This piece joins a palletizing robot's last reducer to the gripper and turns with it, carrying 120 kg and a peak torque of 920 N·m. Take the centre of the tool face as datum. That face follows ISO 9409-1-125-6-M10, with an 80 mm recess and a 10 mm pin hole. The reducer's output face lies 38 mm above it and offers a 32 mm pilot bore 6 mm deep, six M10 threads on a 58 mm circle starting at 0°, and a hole for a 10 mm diamond pin at 45 mm radius and 180°. The reducer's grease comes down its centre and must be drained from the side, past an M14×1.5 plug, with the gripper on. A 36 × 14 mm zero plate with two M4 screws 22 mm apart must face 180°. The hall is dusty and damp; 400 are needed a year.

Nearly every face is round and must run true to one axis, so I turn the flange from a C45 slug, drill it and blacken it. The rim is 160 mm across and 7 mm thick; behind it the body narrows to 143 mm.

The six reducer screws go in from the tool side, inside the 80 mm recess, with their heads sunk 11 mm, so the gripper's spigot passes over them. They carry the torque by friction: 6 × 48 kN × 0.15 × 29 mm = 1.25 kN·m against 0.92. A spigot 4 mm high centres the flange, and the diamond pin only clocks it.

Grease comes down a 6 mm hole in the spigot, meets a cross hole 25 mm above the tool face and leaves between the screws at the side plug. A flat milled 68.5 mm from the axis seats the zero plate.

The model, in build123d:

```python
"""Tool flange."""

import math
from collections import namedtuple
from functools import cache
from build123d import *

FLANGE_BELOW = 180
PLAY = 0.04
LEAD_IN = 0.8
PITCH = {3: 0.5, 4: 0.7, 5: 0.8, 6: 1, 8: 1.25, 10: 1.5, 12: 1.75, 14: 1.5, 16: 2}  # M14 is the fine thread of the grease plugs
CLEAR = {3: 3.4, 4: 4.5, 5: 5.5, 6: 6.6, 8: 9, 10: 11, 12: 13.5, 16: 17.5}
HEAD = {3: 5.5, 4: 7, 5: 8.5, 6: 10, 8: 13, 10: 16, 12: 18, 16: 24}  # ISO 4762
PLUG_D = 14
Reducer = namedtuple("Reducer", "carrier length pilot flange flange_z case_circle case_screw case_count carrier_circle carrier_screw carrier_count carrier_ring pins")
J1_REDUCER = Reducer(340, 134, 380, 440, (82, 114), 410, 12, 18, 280, 16, 12, 301, 54)
J2_REDUCER = Reducer(244, 137, 280, 325, (56, 84), 304, 12, 16, 204, 12, 16, 180, 60)
J3_REDUCER = Reducer(228, 137, 256, 298, (56, 84), 278, 10, 16, 204, 12, 16, 180, 54)
J4_REDUCER = Reducer(116, 68, 133, 162, (19, 40), 149, 6, 16, 58, 10, 6, 36, 40)
Dowels = namedtuple("Dowels", "size circle angles")
LARGE_DOWEL = (12, 28)
MEDIUM_DOWEL = (10, 24)
CARRIER_DOWELS = {J4_REDUCER: Dowels(MEDIUM_DOWEL, 90, (180,)), **{r: Dowels(LARGE_DOWEL, r.carrier_circle, (180,)) for r in (J1_REDUCER, J2_REDUCER, J3_REDUCER)}}
SEAL_RAMP = {38: 35, 50: 46.4, 80: 75.5}  # DIN 3760: the diameter from which a track rises to its seal
J4_SEAT = -102
FLANGE_D, FLANGE_LIP, FLANGE_BODY_D, FLANGE_SPIGOT = 160, 7, 143, 32
TOOL_CIRCLE, TOOL_RECESS, FLANGE_PLUG_Z = 125, (80, 8), 25  # ISO 9409-1-125-6-M10


def polar(r, angle, at=(0, 0)):
    return (at[0] + r * math.cos(math.radians(angle)), at[1] + r * math.sin(math.radians(angle)))


def ring(circle, count, start=None):
    """Points on a bolt circle; they straddle the X axis unless start is given."""
    return [polar(circle / 2, (180 / count if start is None else start) + 360 * k / count) for k in range(count)]


def pair(x, y, at=(0, 0)):
    return [(at[0] + i * x / 2, at[1] + i * y / 2) for i in (1, -1)]


def up(z, at=(0, 0)):
    return Plane((*at, z), (1, 0, 0), (0, 0, 1))


def down(z, at=(0, 0)):
    return Plane((*at, z), (1, 0, 0), (0, 0, -1))


def toward(origin, way):
    """A face at origin that looks along way; its X lies level."""
    way = Vector(way).normalized()
    return Plane(origin, Vector(0, 0, 1).cross(way), way)


J4_FACE = J4_SEAT - J4_REDUCER.flange_z[1]
FLANGE_H = FLANGE_BELOW + J4_FACE
Cut = namedtuple("Cut", "kind name plane points d depth")
CENTRE = [(0, 0)]


def recess(name, plane, d, depth, points=CENTRE):
    return Cut("recess", name, plane, points, d, depth)


def drilled(name, plane, points, d, depth):
    """Right through a wall of that depth."""
    return Cut("drilled", name, plane, points, d, depth)


def blind(name, plane, points, d, depth):
    """Ends in the drill's point."""
    return Cut("blind", name, plane, points, d, depth)


def tapped(name, plane, points, d, depth, through=False):
    return Cut("tapped through" if through else "tapped", name, plane, points, d, depth)


def reamed(name, plane, points, d, depth, through=False):
    return Cut("reamed through" if through else "reamed", name, plane, points, d, depth)


def counterbored(name, plane, points, screw_d, depth):
    sink = screw_d + 1
    return [recess(name + ", counterbores", plane, HEAD[screw_d] + 2, sink, points), drilled(name, plane.offset(-sink), points, CLEAR[screw_d], depth - sink)]


def pilot_hole(cut):
    """Diameter and full depth of the drill that goes before a tap or a reamer."""
    if cut.kind.startswith("tapped"):
        return round(cut.d - PITCH[cut.d] + 0.01, 1), cut.depth + 3 * PITCH[cut.d]
    return cut.d - 0.2, cut.depth + 2


@cache
def hole_form(kind, d, depth):
    r = d / 2
    outline = [(0, 0), (r + LEAD_IN, 0), (r, -LEAD_IN)] if kind == "seat" else [(0, 0), (r, 0)]
    outline.append((r, -depth))
    if kind in ("tapped", "reamed"):
        core, deep = pilot_hole(Cut(kind, "", None, None, d, depth))
        outline += [(core / 2, -depth), (core / 2, -deep), (0, -deep - 0.3 * core)]
    else:
        outline.append((0, -depth - 0.3 * d * (kind == "blind")))
    return Solid.revolve(Face(Wire.make_polygon([(x, 0, z) for x, z in outline])), 360, Axis.Z)


def machine(cuts):
    """Takes the holes of a table out of the part that is being built."""
    forms = [hole_form(cut.kind, cut.d, cut.depth).moved(cut.plane.location * Location(at)) for cut in cuts for at in cut.points]
    if forms:
        add(forms, mode=Mode.SUBTRACT)


def dowel_points(dowels):
    return [polar(dowels.circle / 2, a) for a in dowels.angles]


def dowel_seats(name, plane, dowels):
    """Each dowel is pressed in to half its length."""
    return reamed(name, plane, dowel_points(dowels), dowels.size[0], dowels.size[1] / 2)


def spun(outline, radius=0):
    """An outline (r, z) revolved about Z; its corners off the axis may be rounded."""
    with BuildPart() as part:
        with BuildSketch(Plane.XZ) as sketch:
            with BuildLine():
                Polyline(*outline, close=True)
            make_face()
            if radius:
                fillet([v for v in sketch.vertices() if v.X > 0.01], radius)
        revolve(axis=Axis.Z)
    return part.part


FROM_BELOW = (Align.CENTER, Align.CENTER, Align.MIN)
CHAMFER = 0.5
RAMP_ANGLE = 30
Turned = namedtuple("Turned", "z0 outside inside grooves cuts cone undercut ramp chamfer", defaults=((), (), 0, None, None, CHAMFER))


def edge_break(t, d, end):
    """Height and length of what is taken off one end of a step."""
    if t.ramp != (d, end):
        return t.chamfer, t.chamfer
    high = (d - SEAL_RAMP[d]) / 2
    return high, high / math.tan(math.radians(RAMP_ANGLE))


def contour(t, inside=False):
    """The corners (r, z) of a row of steps, with every outer edge and each mouth of the bore chamfered."""
    (way, steps), points, start = (-1, t.inside) if inside else (1, t.outside), [], t.z0
    for k, (d, end) in enumerate(steps):
        broken = [d > 0 and (not 0 <= j < len(steps) or not inside and d - steps[j][0] > 2 * t.chamfer) for j in (k - 1, k + 1)]
        r, (h0, l0), (h1, l1) = d / 2, edge_break(t, d, 0), edge_break(t, d, 1)
        points += [(r - way * h0, start), (r, start + l0)] if broken[0] else [(r, start)]
        points += [(r, end - l1), (r - way * h1, end)] if broken[1] else [(r, end)]
        start = end
    return points


def turned(t):
    bore = contour(t, inside=True)
    if t.inside[0][0] and not t.inside[-1][0]:
        bore = bore[:-1] + [(0, t.inside[-1][1])]
    with BuildPart() as part:
        add(spun(contour(t) + bore[::-1]))
        for d, z0, z1 in t.grooves:
            add(spun([(d / 2, z0), (d, z0), (d, z1), (d / 2, z1)]), mode=Mode.SUBTRACT)
        if t.undercut:
            d, z0, z1 = t.undercut
            add(spun([(0, z0), (d / 2, z0), (d / 2, z1), (0, z1)]), mode=Mode.SUBTRACT)
        if t.cone:  # a 45 degree cone on the first shoulder lets the hob run out
            r, z = t.outside[0][0] / 2, t.outside[0][1]
            add(spun([(r - t.cone - 1, z + 1), (r + 1, z + 1), (r + 1, z - t.cone - 1)]), mode=Mode.SUBTRACT)
        machine(t.cuts)
    return part.part


ZERO_FLAT, ZERO_SEAT, ZERO_Z, ZERO_HOLES = 68.5, 22, 30, 22
ZERO_FACE = toward((-ZERO_FLAT, 0, ZERO_Z), (-1, 0, 0))
FLANGE_PLUG_FACE = toward((0, -FLANGE_BODY_D / 2, FLANGE_PLUG_Z), (0, -1, 0))
TOOL_FLANGE = Turned(0, [(FLANGE_D, FLANGE_LIP), (FLANGE_BODY_D + 3, FLANGE_LIP + 5), (FLANGE_BODY_D, FLANGE_H), (FLANGE_SPIGOT - PLAY, FLANGE_H + 4)], [TOOL_RECESS, (0, FLANGE_H + 4)], cuts=[
    tapped("tool screws", down(0), ring(TOOL_CIRCLE, 6, 0), 10, 15),
    reamed("tool dowel", down(0), [polar(TOOL_CIRCLE / 2, -90)], 10, 12),
    *counterbored("carrier screws", down(TOOL_RECESS[1]), ring(J4_REDUCER.carrier_circle, 6, 0), 10, FLANGE_H - TOOL_RECESS[1]),
    dowel_seats("carrier dowels", up(FLANGE_H), CARRIER_DOWELS[J4_REDUCER]),
    blind("grease way", up(FLANGE_H + 4), CENTRE, 6, FLANGE_H + 4 - FLANGE_PLUG_Z + 4),
    tapped("grease plug", FLANGE_PLUG_FACE, CENTRE, PLUG_D, 12),
    blind("grease way", FLANGE_PLUG_FACE, CENTRE, 6, FLANGE_BODY_D / 2 - 1),
    tapped("zero plate screws", ZERO_FACE, pair(ZERO_HOLES, 0), 4, 9),
])

with BuildPart() as flange:
    add(turned(TOOL_FLANGE))
    with Locations((-ZERO_FLAT - 10, 0, ZERO_SEAT)):
        Box(20, 60, 20, align=FROM_BELOW, mode=Mode.SUBTRACT)  # seat of the zero plate

result = flange.part
```
